Two temperature probes enter the back of an oven chamber, each 4 mm in diameter and held in a bought compression gland with an M8 × 1 thread 8 mm long and a 12 mm hexagon. We need the piece that carries the gland and keeps chamber air out of the insulation on the way.

Take the front face of the chamber's back wall as zero. The wall is 1 mm 304, and its hole can be cut to suit. Behind it come 51 mm of fibre board, then a 1 mm steel sheet from 52 to 53 mm with a 16 mm hole. The chamber creeps up to 2.5 mm sideways against that sheet as it heats to 300 °C. A spanner must reach the gland from behind. Quantity is 3,000 a year.

A length of 304 tube does all of this: sawn, tapped at one end and welded into the chamber wall at the other.

I choose 10 mm outside and 6 mm bore. In the 16 mm hole that leaves 3 mm all round, more than the 2.5 mm of creep, and the 4 mm probe passes freely. The tube is 57 mm long. It starts flush with the wall's front face and ends 4 mm behind the rear sheet, so the gland's hexagon stands clear for a spanner.

The rear end is drilled 7 mm and tapped M8 × 1 for 10 mm, 2 mm more than the gland's thread, so that the hexagon seats on the tube's end. Only 1 mm of wall is left outside the thread. That is the weak place, and the gland should be tightened with a set torque.

The part in OpenSCAD (millimetres):

```openscad
// Probe tube. z = 0 is its tapped rear end, and z points to the rear;
// the front face of the chamber's back wall is at z = -57.

$fn = 96;

T = 1;
FRONT_Y = -67;
DOOR_T = 49;
DOOR_BACK = FRONT_Y + DOOR_T;
CHAMBER_D = 440;
BAFFLE_Y = DOOR_BACK + T + CHAMBER_D;
STANDOFF = 51;
LINER_Y = BAFFLE_Y + T + STANDOFF;
RETAINER_Y = LINER_Y + T + STANDOFF;
PROBE_Y = RETAINER_Y + 5;
PROBE_TAP = 10;
TEST_D = 10;
TEST_BORE = 6;
eps = 0.01;

module rod(d, low, high) {
    translate([0, 0, low])
        cylinder(d = d, h = high - low);
}

module tube() {
    difference() {
        rod(TEST_D, LINER_Y - PROBE_Y, 0);
        rod(TEST_BORE, LINER_Y - PROBE_Y - eps, eps);
        rod(7, -(PROBE_TAP + 3), eps);
        rod(8, -PROBE_TAP, eps);
    }
}

tube();
```
